The top closes the case of a benchtop plasma cleaner and holds its four loose side panels upright. Positions are from the case's middle; heights are from the posts' upper ends.

- It lies on four posts, 30 square, with centres at ±235 mm both ways. A dowel with an M8 stud 7 long stands on each post's centre line and must be held from below. A stainless M6 screw, run up through the post, pulls the dowel down with up to 6 kN and so clamps the top on the post.
- Four steel panels, 2 thick and 451 wide, have their outer faces 248 from the middle. They stand up to 2.3 above the posts, must be held on both faces. The left and right ones must lift out once the top is off.
- No screw or hole may show from above.
- A protective earth lead arrives at 190 right, 160 forward, on a tab with an eye for M4.
- Two people may lift the whole machine by the rim: 55 kg, so 135 N at each corner.
- Room: 600 wide, 650 deep, 40 high.
- Spilt alcohol is wiped off. 120 a year.

Everything the top has to hold sits underneath, so this is a flat plate worked almost wholly from one side. Routing from 6061 plate suits 120 a year, needs no tooling, and leaves metal firm enough for threads.

- **Thickness 12:** the M8 threads are blind. Their core holes go 10.5 deep with flat bottoms, which leaves 1.5 of closed metal above. The plate weighs about 8.7 kg, which one technician can lift.
- **Corner threads:** the M6 screw's 6 kN far outweighs the 135 N of lifting. Together, on 5.5 of engaged thread, they make (6000 + 135) / (π × 8 × 5.5) = 44 MPa, and 6061-T6 shears at about 200 MPa.
- **Grooves:** four, 2.5 wide and 3 deep, take the 2 mm panels with room for their powder coat, and 0.7 stays free above them. Their mouths are chamfered 0.8, since four panels have to find their grooves at once.
- **Outline:** 520 square with corners of R30, so the rim stands 10 past the posts and gives fingers a hold.
- **Earth:** a blind M4 thread with its seat masked, because powder coat insulates.

The model, in CadQuery:

```python
"""Top."""

import cadquery as cq

SIDES = (-1, 1)
CORNERS = [(a, b) for a in SIDES for b in SIDES]
PITCH = {3: 0.5, 4: 0.7, 5: 0.8, 6: 1, 8: 1.25}
CASE = 500
PLATE, PLATE_T, PLATE_R, PLATE_EDGE = 520, 12, 30, 0.8
POST = 30
POST_AT = (CASE - POST) / 2
PANEL_T, PANEL_SET_BACK = 2, 2
PANEL_OUT = CASE / 2 - PANEL_SET_BACK
SLOT_W, SLOT_DEEP, PLATE_GROOVE, PANEL_PLAY = 2.5, 6, 3, 0.5
PANEL_W = CASE - 2 * (POST - SLOT_DEEP + PANEL_PLAY)
DOWEL_STUD = 7
TOP_BOND = (190, -160)


def drill(part, points, d, depth):
    """Holes in the part, entering the underside at points."""
    return part.cut(cq.Workplane("XY").pushPoints(points).circle(d / 2).extrude(depth))


def tap(part, points, m, depth):
    """Blind threads; the core hole runs two pitches deeper."""
    pitch = PITCH[m]
    part = drill(part, points, m, depth)
    return drill(part, points, round(m - pitch, 1), depth + 2 * pitch)


def case_plate(groove_from):
    """The blank, with the four grooves for the panels."""
    plate = (
        cq.Workplane("XY")
        .rect(PLATE, PLATE)
        .extrude(PLATE_T)
        .edges("|Z")
        .fillet(PLATE_R)
        .faces("|Z")
        .edges()
        .chamfer(PLATE_EDGE)
    )
    grooves = (
        cq.Workplane("XY", origin=(0, 0, groove_from))
        .polarArray(PANEL_OUT - PANEL_T / 2, 0, 360, 4)
        .slot2D(PANEL_W + 2 * PANEL_PLAY + SLOT_W, SLOT_W, 90)
        .extrude(PLATE_GROOVE)
    )
    return plate.cut(grooves)


top = case_plate(0)
underside = top.faces("<Z").val()
groove_edges = [edge for groove in underside.innerWires() for edge in groove.Edges()]
top = top.newObject(groove_edges).chamfer(PLATE_EDGE)  # leads the panels in

dowels = [(a * POST_AT, b * POST_AT) for a, b in CORNERS]
top = drill(top, dowels, 8, DOWEL_STUD + 1.5)  # M8, blind so that nothing shows above
top = drill(top, dowels, 6.8, DOWEL_STUD + 3.5)  # flat-bottomed core hole
top = tap(top, [TOP_BOND], 4, 8)

result = top
```
